- Holds one wheel drive under the chassis plate of a 40 kg indoor serving robot: the gearmotor and the wheel's bearing block, in line.
- Datum: the gearmotor's face is x = 0, with its shaft toward +x; the chassis underside is z = 0; the shaft is at y = 0, z = −44.5.
- Gearmotor: 60 mm square, 1.05 kg, 139 mm long behind its face. Pilot 18 mm, four M5 threads on a 70 mm circle at 45°.
- Chassis: four M6 nuts at x = 20 and 44, y = ±35, reached from below. Two slots 11 mm wide, open toward the wheel, make room for the heads of the bearing block's screws, which stand on top of the flange.
- Bearing block: 40 mm wide, from x = 39, with two M6 threads in its top at x = 48, y = ±11. Its height is cut to suit.
- A 30 mm Oldham coupling, for 2 mm of offset and 3°, turns between x = 5 and 38. The wheel's inner face is at x = 60.
- Loads: 2.7 N m of motor torque; about 105 N up at the wheel, x = 76, or 200 N when the robot rocks back.
- Mopped floors below. 300 a year.

One piece should carry both the motor and the bearing block, so that their alignment doesn't depend on the chassis. A plain angle does that: a leg for the gearmotor's face and a flange under the plate. I cut it from 3 mm S235, bend it once with a 3 mm inner radius and zinc plate it against mop water.

The loads are mild. 2.7 N m on four screws at 35 mm is 19 N each, and the wheel, 19 mm beyond the flange, pries at it with at most 200 × 0.019 = 3.8 N m, which the four M6 screws hold easily.

The leg is 79 mm long, which covers the gearhead down to 74.5. The flange is 57 mm, so it ends 3 mm short of the wheel. A width of 92 mm leaves 11 mm from the centres of the chassis screws to the sides, and these screws sit clear of coupling and block for a straight key from below. The pilot hole is 18.3 mm, and the screw holes are 5.5 and 6.6. A bend is never quite square, so the coupling has to take up the remaining angle.

The part in CadQuery (millimetres):

```python
"""Motor bracket. About its outer corner: the flange runs along +x under the chassis, the leg hangs down."""

import math
import cadquery as cq

PLATE_T = 3
CHASSIS_Z = 107
WHEEL_D = 125
AXLE_Z = WHEEL_D / 2
BLOCK_SCREWS = [(192, y) for y in (11, -11)]
MOTOR_X = 144
MOTOR_PCD = 70
MOTOR_PILOT = 18
PILOT_PLAY = 0.3
MOTOR_HOLES = [(MOTOR_PCD / 2 * math.cos(math.radians(a)), MOTOR_PCD / 2 * math.sin(math.radians(a))) for a in range(45, 360, 90)]
BRACKET_W, BRACKET_END, BRACKET_LOW = 92, 201, 28
BRACKET_BOLTS = [(x, y) for x in (164, 188) for y in (35, -35)]
CLEAR = {3: 3.4, 4: 4.5, 5: 5.5, 6: 6.6, 8: 9}


def angle_section(plane, first, second, t):
    """An L with its outer corner at the origin, and legs along the plane's two axes."""
    return (
        cq.Workplane(plane)
        .moveTo(2 * t, 0)
        .lineTo(first, 0)
        .lineTo(first, t)
        .lineTo(2 * t, t)
        .tangentArcPoint((t, 2 * t), relative=False)
        .lineTo(t, second)
        .lineTo(0, second)
        .lineTo(0, 2 * t)
        .tangentArcPoint((2 * t, 0), relative=False)
        .close()
    )


bracket = (
    angle_section(cq.Plane((0, 0, 0), (1, 0, 0), (0, 1, 0)), BRACKET_END - MOTOR_X, CHASSIS_Z - BRACKET_LOW, PLATE_T)
    .extrude(BRACKET_W / 2, both=True)
    .edges("(|X and <Z) or (|Z and >X)")
    .fillet(5)
)
bracket = (
    bracket.copyWorkplane(cq.Workplane("XY"))
    .pushPoints([(x - MOTOR_X, y) for x, y in BRACKET_BOLTS + BLOCK_SCREWS])
    .hole(CLEAR[6], 2 * PLATE_T)
)
bracket = (
    bracket.copyWorkplane(cq.Workplane("YZ", origin=(0, 0, AXLE_Z - CHASSIS_Z)))
    .circle((MOTOR_PILOT + PILOT_PLAY) / 2)
    .pushPoints(MOTOR_HOLES)
    .circle(CLEAR[5] / 2)
    .cutBlind(PLATE_T)
)

result = bracket
```
